Ten battery cells, each 91 mm tall, stand between two ring-shaped holders 12 mm thick, which four M5 screws clamp together with about 4 kN each. Measured from the lower holder's underside, the cells stand on seats 4 mm up; on top of each lies a 5 mm foam pad that must be squeezed to 3.5 mm against the upper holder, whose seats are 4 mm below its top. We need the spacer round each screw that fixes this squeeze; the nearest cell surface is 10.6 mm from the screw's axis and the holder's rim 10 mm. It goes to orbit in a satellite that is built once a year, with four spacers in each.

The spacer's length sets the foam's squeeze, so I work it out first. The stack is 4 + 91 + 3.5 + 4 = 102.5 mm, and less the two 12 mm holders that leaves 78.5 mm. All four must match, or the upper holder tilts and some cells come loose.

A plain tube round the screw does the job. The bore is 5.4 mm, which clears the M5 by 0.2 mm all round and so keeps the tube centred. With 10 mm outside, the wall is 2.3 mm and the section 56 mm². The screw's 4 kN makes 72 MPa, comfortable for 6061-T6, and a tube this short is far from buckling.

The 10 mm leaves more than 5 mm to the nearest cell. Tube isn't stocked with a 5.4 mm bore, so it is made from 10 mm bar, drilled through from both ends. A saw would leave the lengths some tenths of a millimetre apart, so the ends are faced square in the lathe, all four to one length within 0.05 mm, and the spacers are then tumbled.

The model, in build123d:

```python
"""Battery pillar, the spacer round each screw.

Its lower end is z = 0. That is the lower holder's top, 12 mm above the holder's underside.
"""

from build123d import *

UP = (Align.CENTER, Align.CENTER, Align.MIN)
EDGE = 0.4  # lead-in on turned edges
PLATE_T = 20
MOUNT_Z = 30  # height of the launcher's face; it cancels out of the spacer's length
BODY_Z = MOUNT_Z + 276
FLOOR = BODY_Z + PLATE_T
BULKHEAD_T = 12
BASE_TOP = FLOOR + BULKHEAD_T
CELL_H = 91
HOLDER_T = 12
HOLDER_SEAT = 4
CELL_PAD_ROOM = 3.5
CELL_TOP = BASE_TOP + HOLDER_SEAT + CELL_H
HOLDER_TOP = CELL_TOP + CELL_PAD_ROOM + HOLDER_SEAT
PILLAR_D, PILLAR_WALL, PILLAR_L = 10, 2.3, HOLDER_TOP - BASE_TOP - 2 * HOLDER_T


def drill(groups):
    """Cuts the holes from the part being built; threads are plain, at their major diameter."""
    for h in groups:
        over = 0.3 * h.d
        with Locations([Plane(origin=p, z_dir=h.along) for p in h.at]):
            with Locations((0, 0, -over)):
                Cylinder(h.d / 2, over + h.depth + over * h.through, align=UP, mode=Mode.SUBTRACT)
                if h.tap:
                    Cylinder(h.tap / 2, over + h.thread + over * h.through, align=UP, mode=Mode.SUBTRACT)
            if h.sink:
                Cone(h.sink / 2, h.d / 2, (h.sink - h.d) / 2, align=UP, mode=Mode.SUBTRACT)
            if h.point:
                with Locations((0, 0, h.depth)):
                    Cone(h.d / 2, 0, 0.3 * h.d, align=UP, mode=Mode.SUBTRACT)


def half_section(points, edge=EDGE):
    """A turned piece's section from (radius, z) corners, its square outside corners chamfered."""
    corners = [Vector(p) for p in points]
    turn = sum(a.cross(b).Z for a, b in zip(corners, corners[1:] + corners[:1]))
    outline = []
    for a, b, c in zip(corners[-1:] + corners, corners, corners[1:] + corners[:1]):
        u, v = (b - a).normalized(), (c - b).normalized()
        room = min((b - a).length, (c - b).length) > 2.4 * edge
        outline += [b - u * edge, b + v * edge] if edge and room and b.X > 0 and u.cross(v).Z * turn / abs(turn) > 0.9 else [b]
    with BuildSketch(Plane.XZ) as section:
        with BuildLine():
            Polyline(outline, close=True)
        make_face()
    return section.sketch


def turned(points, holes=(), edge=EDGE):
    with BuildPart() as part:
        revolve(half_section(points, edge), Axis.Z)
        drill(holes)
    return part.part


outer = PILLAR_D
inner = PILLAR_D - 2 * PILLAR_WALL
length = PILLAR_L
edge = 0

result = turned([(inner / 2, 0), (outer / 2, 0), (outer / 2, length), (inner / 2, length)], edge=edge)
```
